1,800 a year of a short cross member for a robot gripper's welded frame, six in each. The member stands between two parallel frame members, 50 mm square, whose facing sides are 410 mm apart; its faces must lie flush with theirs.

Four of the six only brace the sides. The other two carry the whole gripper. With one end as zero, a 20 mm steel plate is welded along them from 82 to 378 mm, and the frame hangs on their ends. Coil, gripper and hard stops together put up to 3 kN across each end. One part should serve both places. Indoor use, painted after welding. Weight counts, as the robot carries it all.

The bearing pair decides the section. Its longer overhang is 82 mm, so 3 kN bends it with 246 Nm. Square tube of 50 × 50 × 3 mm has a section modulus of about 7.9 cm³, which gives 31 MPa. That is low for S235, even beside a weld, and the brace positions ask for less.

A solid bar would add weight the robot must carry. A 3 mm wall is easy to weld to the plate and the other members, and the closed section resists twist when the coil hangs off to one side.

The part is sawn square at both ends to 410 mm and has no holes, so it fits either way round and in all six places. The 50 mm outside lies flush with the neighbours.

The model, in build123d:

```python
"""Frame tie. It lies along Z with the origin at mid-length; the end taken as zero is at z = -205."""

from build123d import *

TUBE_SIDE, TUBE_WALL, TUBE_R = 50, 3, 5
FRAME_X, FRAME_Y, FRAME_Z, BEARER_X = 490, (-255, 205), (-595, 25), 240  # to the tubes' middles
TUBE_L = {"Frame post": FRAME_Z[1] - FRAME_Z[0] + TUBE_SIDE, "Frame rail": 2 * FRAME_X - TUBE_SIDE, "Frame tie": FRAME_Y[1] - FRAME_Y[0] - TUBE_SIDE,
          "Frame stub": FRAME_X - BEARER_X, "Frame bridge": 2 * BEARER_X - TUBE_SIDE}
name = "Frame tie"

with BuildPart() as part:
    with BuildSketch():
        RectangleRounded(TUBE_SIDE, TUBE_SIDE, TUBE_R)
        RectangleRounded(TUBE_SIDE - 2 * TUBE_WALL, TUBE_SIDE - 2 * TUBE_WALL, TUBE_R - TUBE_WALL, mode=Mode.SUBTRACT)
    extrude(amount=TUBE_L[name] / 2, both=True)

result = part.part
```
